A sensor lead of four twisted AWG32 wires with PTFE insulation, about 1.2 mm thick in all, passes down through a metal deck into the shin tube of an artificial leg. The deck is 3 mm thick, and the hole is 5 mm across with plain edges.

We need a piece that keeps drips out of the tube, protects the wires from the edge and holds the lead lightly in place. It goes in from above, together with the lead, whose lower connector is fitted only after that. Above the deck, a bracket stands 7 mm from the hole's centre on one side. Below lies the open end of the tube; keep the deck's underside flush.

The leg is flexed and jolted all day, but the lead itself hardly moves here. We use 1,500 a year.

A soft plug with a collar does this. TPU stretches over the lead, stands wear, and can be moulded in a plain two-plate tool parted under the collar.

The stem is 5.3 mm thick, so it is squeezed by 0.3 mm in the hole and stays there without glue. It is exactly as long as the deck is thick, 3 mm, and its lower edge has a 0.4 mm chamfer to start it. But TPU keeps its volume, so the squeezed stem grows about 0.3 mm longer and bulges out below the deck: as drawn, the underside isn't flush. The stem must be shortened to 2.7 mm.

The collar, 8 mm across and 1 mm thick, covers the hole's edge against drips and stops the plug from going through. It leaves 3 mm to the bracket.

The lead runs through a 1.3 mm hole in the middle. The plug has no slit, so it is threaded onto the wires before their lower connector is fitted. That hole widens slightly toward the bottom, so the pin that forms it draws out easily; in the deck, the squeeze on the stem narrows the hole by about 0.25 mm, so the lead is held most closely just under the collar.

The model, in OpenSCAD:

```openscad
// Tube grommet.

$fn = 96;

LEAD = 0.4;  // lead-in chamfer
SOCKET_TOP = 221;
GROMMET_D = 5;
GROMMET_FLANGE = [8, 1];
GROMMET_HOLE = 1.3;
TUBE_Z1 = 218;

rim = GROMMET_FLANGE[0];
thick = GROMMET_FLANGE[1];
stem = GROMMET_D / 2 + 0.15;
hole = GROMMET_HOLE / 2;
deep = SOCKET_TOP - TUBE_Z1;

module grommet() {
    rotate_extrude()
        polygon([
            [hole + 0.1, -deep],
            [stem - LEAD, -deep],
            [stem, LEAD - deep],
            [stem, 0],
            [rim / 2, 0],
            [rim / 2 - 0.2, thick],
            [hole, thick],
            [hole, 0]
        ]);
}

grommet();
```
